We need the duct round a thruster's propeller. It guides the water both ways, and carries a guard at each end.

It lies in a hollow seat of 49.5 mm radius, cut in the plate below. The seat's usable length starts at x = 0 and ends at 43.6, x running aft. M4 screws come up through the plate at x = 8 and 36. The propeller, 87 mm across, turns between x = 12.7 and 31.7.

The guards are flat and 2 mm thick. Each has three spokes, 3.2 mm wide, which end in eyes 4.9 mm across for M2.5 x 8 screws, on a circle of 94.5 mm. No spoke may point straight down. The rear guard must come off with the duct in place, and its screw heads, 2.5 mm high, should lie below the rim.

Allow for the full thrust of 108 N acting on the duct at its axis, ahead or astern. Sea water, 500 a year.

The seat fixes the outside at 99 mm. I bore it to 89.5, which gives the blades 1.25 mm and leaves a wall of 4.75, enough for M2.5 threads in its ends. Turned from 6061 tube, it needs no mould and wastes little metal. The length of 43.5 mm fills the seat and covers the propeller with about 12 mm at each end.

Both inner lips are rounded to 4 mm, because either end can be the inlet.

The guards sit in notches 5.2 mm wide. The rear ones are 7 mm deep, so the screw heads lie 2.5 mm below the rim. The front ones are 3.5 mm deep. They stand at 60, 180 and 300 degrees, clear of the foot.

Two M4 threads run through the wall at the bottom. Thrust at the axis tips the duct with 108 × 49.5 = 5,350 N mm. Over about 36 mm to the far rim, one screw takes 150 N, which 4 mm of thread carries easily.

The model, in CadQuery:

```python
"""Duct. z = 0 is the front end, at the brief's x = 0; z runs aft and y points up."""

import math
import cadquery as cq

EDGE = 0.3
PITCH = {2: 0.4, 2.5: 0.45, 3: 0.5, 4: 0.7, 6: 1}
DRILL_POINT = 118
DUCT_L = 43.5
DUCT_D = 99
DUCT_BORE = 89.5
DUCT_LIP_R = 4
DUCT_SCREW_X = (8, 36)
DUCT_SINK_D = 5  # clears the run-out under the screws' heads
NOTCH_W, NOTCH_FRONT, NOTCH_REAR = 5.2, 3.5, 7
GUARD_PCD, GUARD_ANGLE, SPOKES = 94.5, 60, 3
GUARD_THREAD = 7


def drilled_depth(d, thread):
    """How deep the full diameter of a blind thread's core hole goes."""
    return thread + 2.5 * PITCH[d]


def blind_thread(d, thread):
    """A tapped hole from z = 0 downward, with the core hole that runs on under it."""
    core = (d - PITCH[d]) / 2
    depth = drilled_depth(d, thread)
    tip = depth + core / math.tan(math.radians(DRILL_POINT / 2))
    return (
        cq.Workplane("XZ")
        .polyline([(0, 0), (d / 2, 0), (d / 2, -thread), (core, -thread), (core, -depth), (0, -tip)])
        .close()
        .revolve(360, (0, 0), (0, 1))
    )


GUARD_ANGLES = [GUARD_ANGLE + k * 360 / SPOKES for k in range(SPOKES)]

duct = (
    cq.Workplane("XY")
    .circle(DUCT_D / 2)
    .circle(DUCT_BORE / 2)
    .extrude(DUCT_L)
    .edges("%CIRCLE")
    .edges(cq.selectors.RadiusNthSelector(0))
    .fillet(DUCT_LIP_R)
    .edges("%CIRCLE")
    .edges(cq.selectors.RadiusNthSelector(-1))
    .chamfer(EDGE)
)

notch = (
    cq.Workplane("XY")
    .box(DUCT_D - DUCT_BORE, NOTCH_W, NOTCH_REAR, centered=(True, True, False))
    .union(blind_thread(2.5, GUARD_THREAD))
)
front = notch.rotate((0, 0, 0), (1, 0, 0), 180).translate((GUARD_PCD / 2, 0, NOTCH_FRONT))
rear = notch.translate((GUARD_PCD / 2, 0, DUCT_L - NOTCH_REAR))
for a in GUARD_ANGLES:
    for tool in (front, rear):
        duct = duct.cut(tool.rotate((0, 0, 0), (0, 0, 1), a))

result = (
    duct.copyWorkplane(cq.Workplane("XZ", origin=(0, -DUCT_D / 2, 0)))
    .pushPoints([(0, z) for z in DUCT_SCREW_X])
    .cskHole(4, DUCT_SINK_D, 90, depth=DUCT_D - DUCT_BORE)
)
```
